A hardened dowel backs up the bolts of a driven flange. The flange carries welding current and the dowel must not, so this piece fits between them.

- Slot in the steel flange: 16 mm wide, 23 long, with 6.5 mm corner radii and 30 deep. Neighbours close both ends.
- Dowel: 12.01 mm, standing 16 mm into the slot from one end. It may lie up to 0.32 mm off the slot's middle, lengthwise only.
- Worst load, if the bolts slip: 17.3 kN across the slot.
- Almost no play across the slot, as the dowel also sets the flange's angle.
- It is pushed in from the open side, over the dowel.
- 400 a year.

It must be tight one way and free the other, so I make a round bush with two flats. The flats are 16.04 mm apart, a light press in the 16 mm slot. At 18.5 mm diameter they are 9.2 mm long against 10 mm of straight flank, so the bush moves 0.39 mm either way to find its dowel.

Phenolic laminate insulates and bears load well across its layers. The rod is cut from sheet and the flats lie along the layers, so the drive presses across them. The mean pressure is 17,300 / (9.2 × 15) = 125 MPa, where such laminate bears about 250.

The bore is 12.05 mm, and the press closes it onto the dowel. It is finished in one set-up with the flats, so that they share a centre. About 2 mm of laminate is left on each side. A 0.5 mm chamfer leads it in, and at 29.5 mm long it stays below the flange's face.

CAD program (CadQuery, mm):

```python
"""Dowel bush. It goes in with the end on z = 0. The flats lie along the laminate's layers, so that the drive presses across them."""

import math

import cadquery as cq

DOWEL_OVER = 0.01
LEAD_IN = 1
FLANGE_T = 30
OUTPUT_DOWEL = 12
BUSH_SLOT_W = 16
BUSH_D, BUSH_PRESS, BUSH_L = 18.5, 0.04, FLANGE_T - 0.5
BUSH_FLATS, BUSH_BORE = BUSH_SLOT_W + BUSH_PRESS, OUTPUT_DOWEL + DOWEL_OVER + BUSH_PRESS  # the slot closes the bore onto the dowel

# corner where a flat meets the round
x, y = math.sqrt(BUSH_D**2 - BUSH_FLATS**2) / 2, BUSH_FLATS / 2

bush = (
    cq.Workplane("XY")
    .moveTo(-x, -y)
    .lineTo(x, -y)
    .threePointArc((BUSH_D / 2, 0), (x, y))
    .lineTo(-x, y)
    .threePointArc((-BUSH_D / 2, 0), (-x, -y))
    .close()
    .extrude(BUSH_L)
    .faces("<Z")
    .edges()
    .chamfer(LEAD_IN / 2)
    .faces(">Z")
    .workplane(origin=(0, 0, 0))
    .hole(BUSH_BORE)
)

result = bush
```
